- Grips the closed end of a pump bellows from behind and ties it to a moving plate.
- Bellows: a 112 mm neck behind a 130 mm rim. The neck is 6.1 mm long, and the fold beyond it moves 0.7 mm closer at full stroke.
- Plate: 176 mm across, with a 4 mm rim that has 5.5 mm holes on a 160 mm circle. Six of them, at 30° and every 60°, take M5 × 12 screws into the grip. Four, at 45° and every 90°, pass M5 screws into push rods that stand against the grip's far side.
- Everything slides in a 180 mm air chamber.
- Worst load: 3.6 kN along the axis, from the bellows' rim to the four push rods.
- 400 bellows a year, dry air.

The neck is narrower than the rim, so a closed ring could not pass; it has to be split. Each half is laser-cut from 5 mm stainless sheet, then drilled and tapped, and both halves are the same piece.

The 115 mm bore clears the neck by 1.5 mm and leaves a 7.5 mm ledge under the rim. The outside is 176 mm, like the plate. At 5 mm thick, the ring leaves 1.1 mm to the next fold, which needs 0.7 mm.

The load acts about 19 mm inside the rods' circle and passes to four rods, 0.9 kN each. If 40 mm of ring width carries each, less the 5.5 mm hole, bending is about 120 MPa, below the 205 MPa yield.

Three tapped M5 holes at 30°, 90° and 150° pull each half to the plate. Two 5.5 mm holes at 45° and 135° let the rod screws through. A cut of 0.25 mm from each half's centre line leaves 0.5 mm between them, so they can't meet before they seat.

CAD program (CadQuery, mm):

```python
"""Tip half ring."""

from math import cos, radians, sin
import cadquery as cq

M5 = (5, 0.8)
DIAGONAL = 45
HALF_RING_T = 5
HALF_RING_BORE = 115
SPLIT = 0.5
DISC_D = 176
ROD_CIRCLE = 160
CLAMP_HOLE = 5.5


def on_circle(d, count, start):
    return [(d / 2 * cos(radians(start + 360 * k / count)), d / 2 * sin(radians(start + 360 * k / count))) for k in range(count)]


RODS = on_circle(ROD_CIRCLE, 4, DIAGONAL)
CLAMPS = on_circle(ROD_CIRCLE, 6, 30)
d = DISC_D
rod_hole = CLAMP_HOLE
tapped = CLAMPS[:3]

other_half = (
    cq.Workplane("XY")
    .box(2 * d, d, HALF_RING_T, centered=(True, False, False))
    .translate((0, SPLIT / 2 - d, 0))
)

half = (
    cq.Workplane("XY")
    .circle(d / 2)
    .circle(HALF_RING_BORE / 2)
    .extrude(HALF_RING_T)
    .cut(other_half)
    .faces(">Z")
    .workplane(origin=(0, 0, 0))
    .pushPoints(RODS[:2])
    .hole(rod_hole)
    .pushPoints(tapped)
    .hole(M5[0])
)

result = half
```
